A 5 mm round cable leaves a motor through a slot in a metal wall 1.8 mm thick, and this piece must seal the slot to IP40, protect the jacket and help to hold it. With the cable's axis as datum, the slot has a round end of 4 mm radius, its sides open by 2° each toward a flat stator face 4.5 mm away that closes it, and outside the wall there is 2 mm of height. Inside, a cable tie is drawn round the jacket and passes any pull to this piece, its head standing 0.7 mm nearer the wall than its strap, to one side of the cable and away from the stator; the motor's shell can reach about 75 °C, and 10,000 are needed a year.

The slot is open on one side, so the grommet can drop in with its flanges already formed and needs no stretching. EPDM stands the heat and stays springy.

The neck is 1.8 mm long, like the wall. It is 8.5 mm wide in the 8 mm slot and reaches 4.75 mm toward a stator face only 4.5 mm away. So it is pressed by 0.25 mm at the round end and the stator, easing to about 0.1 mm at the slot's mouth. This closes the 5 mm hole on the jacket.

Outside, a flange 12.4 mm wide and 1.3 mm thick covers the slot's edges. Inside, a lip 10 mm wide and 0.8 mm thick gives the strap something to pull against. On the side of the tie's head, the lip is cut away from 1.5 mm beside the axis, which lets the tie's head reach the metal wall.

The mould parts through the cable's axis, and a pin forms the hole.

The model, in FreeCAD:

```python
"""Grommet. As moulded. The cable runs along z; the outer flange lies on z = 0, and the flat side toward +y meets the stator."""

import FreeCAD as App
import Part
from FreeCAD import Vector

REAR_L = 12.5  # from the motor's rear face to the stator; CABLE_Y and FLANGE_Y count from that face too
CABLE_D, CABLE_Y = 5, 8
FLANGE_W, FLANGE_T, FLANGE_Y = 12.4, 1.3, 7  # the grommet's outer flange, and the centre of its round end
FLANGE_EDGE_R = 0.4
NECK_W, NECK_L = 8, 1.8
NECK_SQUEEZE = 0.25  # slot and stator press the neck in by so much, the slot's sides less toward its mouth, and it grips the jacket
LIP_W, LIP_T = 10, 0.8
LIP_CUT = 1.5  # beyond it the lip makes room for the tie's head, which the cap's wall stops


def d_outline(width, centre, flat):
    """A round end about y = centre that runs straight on to y = flat."""
    r = width / 2
    left, right = Vector(-r, centre, 0), Vector(r, centre, 0)
    arc = Part.Arc(left, Vector(0, centre - r, 0), right).toShape()
    sides = Part.makePolygon([right, Vector(r, flat, 0), Vector(-r, flat, 0), left])
    return Part.Face(Part.Wire([arc] + sides.Edges))


flat = REAR_L - CABLE_Y

flange = d_outline(FLANGE_W, FLANGE_Y - CABLE_Y, flat).extrude(Vector(0, 0, FLANGE_T))
flange = flange.makeFillet(FLANGE_EDGE_R, [e for e in flange.Edges if e.CenterOfMass.z > FLANGE_T - 0.01])

neck = d_outline(NECK_W + 2 * NECK_SQUEEZE, 0, flat + NECK_SQUEEZE).extrude(Vector(0, 0, -NECK_L))

lip = d_outline(LIP_W, 0, flat).extrude(Vector(0, 0, -LIP_T))
lip.translate(Vector(0, 0, -NECK_L))
lip = lip.cut(Part.makeBox(LIP_W, LIP_W, LIP_T, Vector(LIP_CUT, -LIP_W, -NECK_L - LIP_T)))

grommet = flange.multiFuse([neck, lip]).removeSplitter()
length = FLANGE_T + NECK_L + LIP_T
grommet = grommet.cut(Part.makeCylinder(CABLE_D / 2, length + 2, Vector(0, 0, -NECK_L - LIP_T - 1)))

# the hole's rim is the only closed edge on the flange's outer face
rim = [e for e in grommet.Edges if e.CenterOfMass.z > FLANGE_T - 0.01 and len(e.Vertexes) == 1]
grommet = grommet.makeFillet(FLANGE_EDGE_R, rim)

result = grommet
Part.show(result)
```
